A spring pulls two gripper jaws together, and a small gear motor must spread them. Their flat, hard-anodised aluminium faces reach 6 mm above and below the motor's axis, and stand 5 mm either side of it when shut; each must move out 5 mm in a quarter turn. The motor's shaft is 4 mm across with a flat that leaves 3.5 mm, and is rated at 0.25 N m. The motor sits behind a 4 mm plate, whose front is the mounting face here. Along the shaft, the part has the space from that face to 8 mm in front, less 0.8 mm for a retaining ring; the jaws' faces begin 1.5 mm out. The spring pulls with 17 N shut and 20 N open. Greased once, indoors. 100 a year.

Shut, the faces want a radius of 5 mm; a quarter turn later, 10 mm. An ellipse with those half axes does it smoothly and spreads both jaws at once.

Its steepest lever on a flat face is the difference of the half axes, 5 mm. With the spring at about 18 N there, 2 × 18 × 0.005 = 0.18 N m. Friction brings it to about 0.21, inside the motor's 0.25 but not by much.

Phosphor bronze runs well on hard-anodised aluminium with a little grease. The cam is 5.5 mm thick and starts 1 mm off the mounting face, so 5 mm of its rim bears on the jaws and the ring fits in front. It is milled from plate. The bore is broached to a D with 0.04 mm of play, so the shaft's flat carries the torque and retaining compound fills the gap.

The part in FreeCAD (millimetres):

```python
"""Cam. A quarter turn opens each jaw by the difference of its half axes. Its bore slides on the shaft's flat, with retaining compound; its rim is greased.
Drawn as it stands when shut, with the jaws to either side on x. The shaft's axis is z, which points to the front; z = 0 is the cam's rear face, 1 mm off the mounting face."""

import math

import FreeCAD as App
import Part
from FreeCAD import Vector

CAM_LOW, CAM_HIGH, CAM_Y, CAM_SHAFT, CAM_FLAT, CAM_PLAY = 5, 10, (-6.5, -1), 4, 3.5, 0.04


def span(pair):
    return pair[1] - pair[0]


rim = Part.Ellipse(Vector(0, CAM_HIGH, 0), Vector(-CAM_LOW, 0, 0), Vector(0, 0, 0))
cam = Part.Face(Part.Wire(rim.toShape())).extrude(Vector(0, 0, span(CAM_Y)))

radius = (CAM_SHAFT + CAM_PLAY) / 2
flat = CAM_FLAT + CAM_PLAY / 2 - CAM_SHAFT / 2
half = math.sqrt(radius**2 - flat**2)
left, right = Vector(-half, flat, 0), Vector(half, flat, 0)
bore = Part.Wire([
    Part.Arc(left, Vector(0, -radius, 0), right).toShape(),
    Part.LineSegment(right, left).toShape(),
])
cam = cam.cut(Part.Face(bore).extrude(Vector(0, 0, span(CAM_Y))))

result = cam
Part.show(result)
```
